We need the top of a floor stand that carries a 160 kg robot arm. Take the middle of its upper face as datum.

The arm's foot is 400 mm square and sits on that face. Four M12 screws come down at x ±132, y ±174 and reach 12 mm below the face. Two 8 mm dowels at (-160, 100) and (160, 100) locate the foot, so that a repaired arm returns to its place.

Underneath, a welded steel frame of 50 mm wide tubes supports the top; its outside is 600 mm square. The top is joined to it for good.

A blow against the shoulder's end stop tips the foot with up to 4 kN m. Floor staff touch the edges, and coolant mist settles on it. 300 a year.

The frame is steel and the joint permanent, so the top is a weldable S235 plate, 600 mm square to match the frame, laser-cut and then drilled and tapped, with the two dowel holes reamed.

Thickness follows from the screws. Tipping over the nearer rows gives 4 kN m / 0.264 m = 15 kN on two screws, 7.6 kN each. A plate of 12 mm gives M12 one full diameter of thread and uses all the screw that comes through. Tapping the plate also saves loose nuts underneath.

The dowel holes go right through at 7.98 mm, for a press fit, so an old dowel can be driven out from below. Corners have the 4 mm radius of the tubes. Both rims are broken by 0.5 mm for hands and paint, and the hole mouths underneath are countersunk. Paint follows welding.

The model, in FreeCAD:

```python
"""Stand top."""

import FreeCAD as App
import Part
from FreeCAD import Vector

EDGE_BREAK = 0.5
PIN_PRESS = 0.02


def corners(u, v):
    return [(u, v), (-u, v), (-u, -v), (u, -v)]


STAND = 600
STAND_TOP = 12
TUBE_CORNER = 4
FOOT_NEAR, FOOT_FAR = 132, 174
FOOT_DOWEL = 8
FOOT_DOWELS = [(-160, 100), (160, 100)]
FOOT_BOLT = 12
FOOT_BOLTS = corners(FOOT_NEAR, FOOT_FAR)


def pegs(d, start, end, spots):
    return [Part.makeCylinder(d / 2, end - start, Vector(x, y, start)) for x, y in spots]


def break_rims(plate):
    rims = [e for e in plate.Edges if abs(e.CenterOfMass.z + STAND_TOP / 2) > STAND_TOP / 2 - 0.01]
    return plate.makeChamfer(EDGE_BREAK, rims)


def countersink(z, d, spots):
    """Breaks the mouths of holes that stay open."""
    height = EDGE_BREAK + 2
    r = d / 2 - 1
    return [Part.makeCone(r, r + height, height, Vector(x, y, z + EDGE_BREAK + 1), Vector(0, 0, -1)) for x, y in spots]


top = Part.makeBox(STAND, STAND, STAND_TOP, Vector(-STAND / 2, -STAND / 2, -STAND_TOP))
top = top.makeFillet(TUBE_CORNER, [e for e in top.Edges if abs(e.CenterOfMass.z + STAND_TOP / 2) < 0.01])
top = break_rims(top)

holes = pegs(FOOT_BOLT, -STAND_TOP, 0, FOOT_BOLTS)
holes += pegs(FOOT_DOWEL - PIN_PRESS, -STAND_TOP, 0, FOOT_DOWELS)
top = top.cut(holes)

mouths = []
for d, spots in ((FOOT_BOLT, FOOT_BOLTS), (FOOT_DOWEL, FOOT_DOWELS)):
    mouths += countersink(-STAND_TOP, d, spots)
top = top.cut(mouths)

result = top.removeSplitter()
Part.show(result)
```
